- The topmost cover of a robot column: it keeps oil mist and dust off a servo motor and may be leaned on during service.
- It closes a box of four upright walls in 1.2 mm steel. Datum: their upper edge, a rectangle of 410 mm front to back and 676 mm side to side, measured outside.
- The motor ends 122 mm below the datum.
- Height available above the datum: 100 mm.
- It must meet all four walls without a gap and become one piece with them.
- Visible from across the shop; painted.
- 200 a year.

A flat lid of 410 × 676 mm in thin sheet would give under a hand. Sloping all four edges leaves a flat of only 314 × 478 mm, 54% of the area, and each bend acts as a stiffener along its side.

The crown rises 73 mm, within the 100 mm available. Front and rear slope steeply, with bends of 57°; the two ends are flatter, at 36°.

It is one blank of 1.2 mm DC01, cut by laser, with four flaps bent down from the flat. That suits 200 a year, where a drawn lid would need a large die. The flaps are cut to meet at the corners with a narrow gap for welding. Their lower edges are set back to meet the inclined joint with the walls, so the weld runs round one continuous line and can be dressed before painting.

CAD program (FreeCAD, mm):

```python
"""Cap crown.

The origin lies 302 mm below the datum, in the middle of the box; the front faces -x, and z points up.
"""

import math
import FreeCAD as App
import Part
from FreeCAD import Vector

SHEET, BEND_R, SEAM = 1.2, 1.5, 0.15  # all covers
SHELL_TOP_Z = 2013
CAP_X, CAP_Y, CAP_TOP_X, CAP_TOP_Y, CAP_ZS = 205, 338, 157, 239, (2315, 2388)
Z = Vector(0, 0, 1)

top_z = CAP_ZS[1] - SHELL_TOP_Z
drop = CAP_ZS[1] - CAP_ZS[0]
angle_x = math.atan2(drop, CAP_X - CAP_TOP_X)
angle_y = math.atan2(drop, CAP_Y - CAP_TOP_Y)

# the flat and the slopes stop short of their common edges to leave room for the bends
back_x = (BEND_R + SHEET) * math.tan(angle_x / 2)
back_y = (BEND_R + SHEET) * math.tan(angle_y / 2)
flat_x, flat_y = CAP_TOP_X - back_x, CAP_TOP_Y - back_y

# corner seams between neighbouring slopes
corner = math.acos(math.cos(angle_x) * math.cos(angle_y))
corner_back = SHEET * math.tan(corner / 2) + SEAM


def folded(top, half_top, band, half_band, angle, back, half_flat):
    """The bend and the upper slope on the +x side of the flat."""
    start = top - back
    profile = Part.makePolygon([
        Vector(start, -half_flat, top_z),
        Vector(start, half_flat, top_z),
        Vector(start, half_flat, top_z - SHEET),
        Vector(start, -half_flat, top_z - SHEET),
        Vector(start, -half_flat, top_z),
    ])
    bend = Part.Face(profile).revolve(
        Vector(start, 0, top_z - SHEET - BEND_R), Vector(0, 1, 0), math.degrees(angle))

    # the slope is drawn level with the flat, then turned down about the outer edge
    length = math.hypot(band - top, drop)
    flare = (half_band - half_top) / length
    end = length - SHEET * math.tan((math.pi / 2 - angle) / 2)
    inset = corner_back * math.hypot(1, flare)
    w1 = half_top + flare * back - inset
    w2 = half_top + flare * end - inset
    outline = Part.makePolygon([
        Vector(top + back, -w1, top_z),
        Vector(top + end, -w2, top_z),
        Vector(top + end, w2, top_z),
        Vector(top + back, w1, top_z),
        Vector(top + back, -w1, top_z),
    ])
    slope = Part.Face(outline).extrude(Z * -SHEET)
    slope.rotate(Vector(top, 0, top_z), Vector(0, 1, 0), math.degrees(angle))
    return [bend, slope]


flat = Part.makeBox(2 * flat_x, 2 * flat_y, SHEET, Vector(-flat_x, -flat_y, top_z - SHEET))
side_x = folded(CAP_TOP_X, CAP_TOP_Y, CAP_X, CAP_Y, angle_x, back_x, flat_y)
side_y = folded(CAP_TOP_Y, CAP_TOP_X, CAP_Y, CAP_X, angle_y, back_y, flat_x)

sides = []
for side, turns in ((side_x, (0, 180)), (side_y, (90, 270))):
    for turn in turns:
        sides += [s.rotated(Vector(), Z, turn) for s in side]

result = flat.multiFuse(sides).removeSplitter()
Part.show(result)
```
